- Carries the ratings and terminal markings on the front of a cabinet power supply, and must stay legible and stuck in air of up to 45 °C.
- It lies in a recess 31 mm wide, 67 mm high and 0.35 mm deep, with 2.7 mm corner radii. The floor is bowed along its height to a radius of about 260 mm and is straight across.
- Measured from the recess centre, seen from the front: a 3.2 mm lamp hole lies 7.6 mm left and 20.4 mm up; a 4.8 mm trimmer hole lies 9.5 mm left and 8.5 mm up. Both must stay clear.
- Hands and screwdrivers brush across it.
- 100,000 a year.

The floor curves in one direction only, so a flat film follows it without creasing. I use clear self-adhesive polyester, which is tough and stable at 45 °C, cut on its liner with a steel-rule die. Ink on the face would wear off under hands and screwdrivers, so the film is printed on its back: the markings first, in mirror image, then a light grey ground, and the adhesive last. The film takes 0.175 mm, the inks about 0.025 mm and the adhesive 0.05 mm, which makes 0.25 mm in all.

At 0.25 mm thick it lies 0.1 mm below the rim of the recess, so a passing hand does not catch its edge. The outline is 30.6 × 66.6 mm with 2.5 mm corners, leaving 0.2 mm all round for placing it. The two holes are 3.6 and 5.2 mm, also 0.2 mm clear all round, so a slightly shifted label still covers neither lamp nor trimmer. The narrowest strip, between the trimmer hole and the left edge, is 3.2 mm, wide enough to cut and peel without tearing.

The model, in CadQuery:

```python
"""Label, in its place on the power supply: the front faces -y and z is up.

The recess centre is at x = 0, z = 45, where the recess floor is at y = -21.65.
"""

import cadquery as cq

WIDTH = 40
HEIGHT = 90
CAP_DEPTH = 22
MID = HEIGHT / 2
PLAY = 0.2
FRONT_R = 260
LABEL_W, LABEL_H, LABEL_R, LABEL_T, LABEL_SUNK = 30.6, 66.6, 2.5, 0.25, 0.35
LED_AT, LED_HOLE = (-7.6, 65.4), 3.2
TRIMMER_AT = (-9.5, 53.5)
TRIMMER_HOLE = 4.8


def front_drum(inset):
    """All that lies more than inset behind the bowed front."""
    return (
        cq.Workplane("YZ")
        .center(FRONT_R - CAP_DEPTH, MID)
        .circle(FRONT_R - inset)
        .extrude(WIDTH, both=True)
    )


def label_patch():
    """The label's outline, from the floor of its recess forward."""
    return (
        cq.Workplane("XZ")
        .center(0, MID)
        .rect(LABEL_W, LABEL_H)
        .extrude(CAP_DEPTH + 1)
        .edges("|Y")
        .fillet(LABEL_R)
        .cut(front_drum(LABEL_SUNK))
    )


# Clear film, printed on its back; LABEL_T counts the inks and adhesive too
label = label_patch().intersect(front_drum(LABEL_SUNK - LABEL_T))
for at, hole in ((LED_AT, LED_HOLE), (TRIMMER_AT, TRIMMER_HOLE)):
    label = label.cut(
        cq.Workplane("XZ").moveTo(*at).circle(hole / 2 + PLAY).extrude(CAP_DEPTH)
    )

result = label
```
